A 5.5 mm cable comes down beside a robot's wrist to the gripper below it. We need something to tie it to, at two places, one of them at least 25 mm above the tool face, so that a tug doesn't reach the plug.

Datum: centre of the tool face; x forward, y left, z up, in mm.

- It mounts on the gripper bracket's left side face: y 40, x -17 to 58, z -7 to 0. M3 threads there at x 2 and -11, z -3.5, 7.5 deep.
- The wrist housing turns against it: radius 39 about the z axis, from z 28 up. Above z 38 a side barrel sweeps past and reaches well beyond y 40.

Allow for a 20 N pull in any direction. 600 a year, indoors.

The mounting face lies 1 mm outside the turning housing, so a flat plate can stand straight up past it without a bend. Laser-cut 5052 sheet, painted black, needs no tooling.

The plate is 2 mm thick and ends at z 35, under the side barrel's sweep. Four 4 mm holes take two cable ties, at z 29 and z 15. A 20 N pull outward on the front upper hole alone bends the plate most at its screw holes: 20 x 32.5 = 650 N mm on 23 mm of width, or about 42 MPa. The hole lies 33 mm ahead of that section's middle, so the pull twists it too: 20 x 33 = 660 N mm, or about 21.5 MPa of shear. Together that is about 56 MPa. The sheet yields at about 190 MPa, over three times that.

Each tie has a pair of holes, because one hole alone wouldn't do its work. A tie must come back round the cable, and from the lower hole at x 7 the nearest edge is 18 mm away; over the top edge it would run in the narrow gap beside the turning housing. So a second hole lies at x 17, z 15, 10 mm ahead of the first. From the upper hole at x 31, a tie over the top edge, 6 mm above it, would lie along the cable that comes down, not across it. So a second hole lies at x 21, z 29, 10 mm behind the first. There the turning housing is 7 mm behind the plate, which leaves room for the tie.

Two 3.4 mm holes, 13 mm apart, match the bracket's threads and keep the plate from turning. The corners are rounded to 1.5 mm for the cable's sake and for hands. The lower edge steps up ahead of the foot.

CAD program (FreeCAD, mm):

```python
"""Cable cheek. Here x runs to the rear, against the brief's; y is the height above the tool face, and z points outward from the bracket's side face."""

import FreeCAD as App
import Part
from FreeCAD import Vector

CLEAR = {2: 2.4, 2.5: 2.9, 3: 3.4, 4: 4.5, 5: 5.5, 6: 6.6, 8: 9}


class BRACKET:
    """The gripper bracket, which carries the cheek."""

    t = 7


class CHEEK:
    """The cheek's own sizes."""

    t = 2
    outline = ((-44, 35), (-44, -2), (-22, 4), (-9, -7), (17, -7), (17, 35))
    screws = (-2, 11)
    ties = ((-31, 29), (-21, 29), (-17, 15), (-7, 15))
    tie = 4


def make_cable_cheek():
    points = [Vector(x, y, 0) for x, y in CHEEK.outline]
    outline = Part.Face(Part.makePolygon(points + points[:1]))
    cheek = outline.extrude(Vector(0, 0, CHEEK.t))
    corners = [e for e in cheek.Edges if e.BoundBox.ZLength > CHEEK.t / 2]
    cheek = cheek.makeFillet(1.5, corners)

    holes = [Part.makeCylinder(CLEAR[3] / 2, CHEEK.t, Vector(x, -BRACKET.t / 2, 0)) for x in CHEEK.screws]
    for x, y in CHEEK.ties:  # in pairs: a tie goes in by one hole and comes back by the other, across the cable
        holes.append(Part.makeCylinder(CHEEK.tie / 2, CHEEK.t, Vector(x, y, 0)))
    return cheek.cut(holes)


result = make_cable_cheek()
Part.show(result)
```
